- Sits in a friction torque limiter on a gear motor and drives the link of a small powered door.
- The limiter centres it on a 21 mm seat and grips it between two flat friction rings, 30 mm outside. It must slip at 1.2 N m, and do so the same way after years.
- The link's pin stands 32 mm from the axis: a shoulder screw, 5 mm shoulder and M4 thread, with a lock nut below. The middle of the link lies 2.33 mm above the crank's upper face.
- Near its dead centre the link pulls or pushes with up to 300 N.
- Indoor air, no lubricant allowed on the rings.
- Yearly need: 200.

The friction faces settle the material. Plating would wear off under the rings and change the slip torque, and bare mild steel would rust there. Stainless 304 can stay bare.

I cut it by laser from 2.66 mm sheet, whose rolled faces are flat enough to run against the rings as they are. The hub is 30 mm across, the same as the rings, with a bore reamed to 21.1 mm so that it turns freely on the seat. It tapers to a nose of 8 mm radius round a 4.1 mm hole. The screw's shoulder rests on the sheet there, and the nut clamps it from below.

The hub beside the bore has the least metal, 4.45 mm on each side. A pull of 300 N over 2 × 4.45 × 2.66 mm² is 13 MPa, and the rings hold the sheet flat there.

The weakest place is the nose beside the pin's hole, because the link runs above the sheet and bends it. From the middle of the link to the middle of the sheet is 2.33 + 1.33 = 3.66 mm, so 300 N make 1100 N mm. On 16 − 4.1 = 11.9 mm of metal that is 1100 / (11.9 × 2.66² / 6) = 78 MPa, and the pull adds 300 / (11.9 × 2.66) = 9.5 MPa. Stainless 304 yields at about 205 MPa, so at 88 MPa thin sheet is enough.

The model, in FreeCAD:

```python
"""Door crank."""

import math
import FreeCAD as App
import Part
from FreeCAD import Vector

STEEL = 2.66
LEVER_NOSE, PIN_HOLE = 8, 4.1
SLIP_D = 30
SLIP_SEAT = 21
CRANK = 32


def hole(d, x):
    return Part.makeCylinder(d / 2, STEEL + 2, Vector(x, 0, -1))


def arm(hub, radius):
    """The outline of a lever from its hub to its nose."""
    side = math.asin((hub - LEVER_NOSE) / radius)
    a, b, c, d = [
        Vector(x + r * math.sin(side), k * r * math.cos(side), 0)
        for x, r, k in ((0, hub, -1), (radius, LEVER_NOSE, -1), (radius, LEVER_NOSE, 1), (0, hub, 1))
    ]
    return Part.Face(Part.Wire([
        Part.LineSegment(a, b).toShape(),
        Part.Arc(b, Vector(radius + LEVER_NOSE, 0, 0), c).toShape(),
        Part.LineSegment(c, d).toShape(),
        Part.Arc(d, Vector(-hub, 0, 0), a).toShape(),
    ]))


crank = arm(SLIP_D / 2, CRANK).extrude(Vector(0, 0, STEEL))
crank = crank.cut(hole(SLIP_SEAT + 0.1, 0))
crank = crank.cut(hole(PIN_HOLE, CRANK))

result = crank
Part.show(result)
```
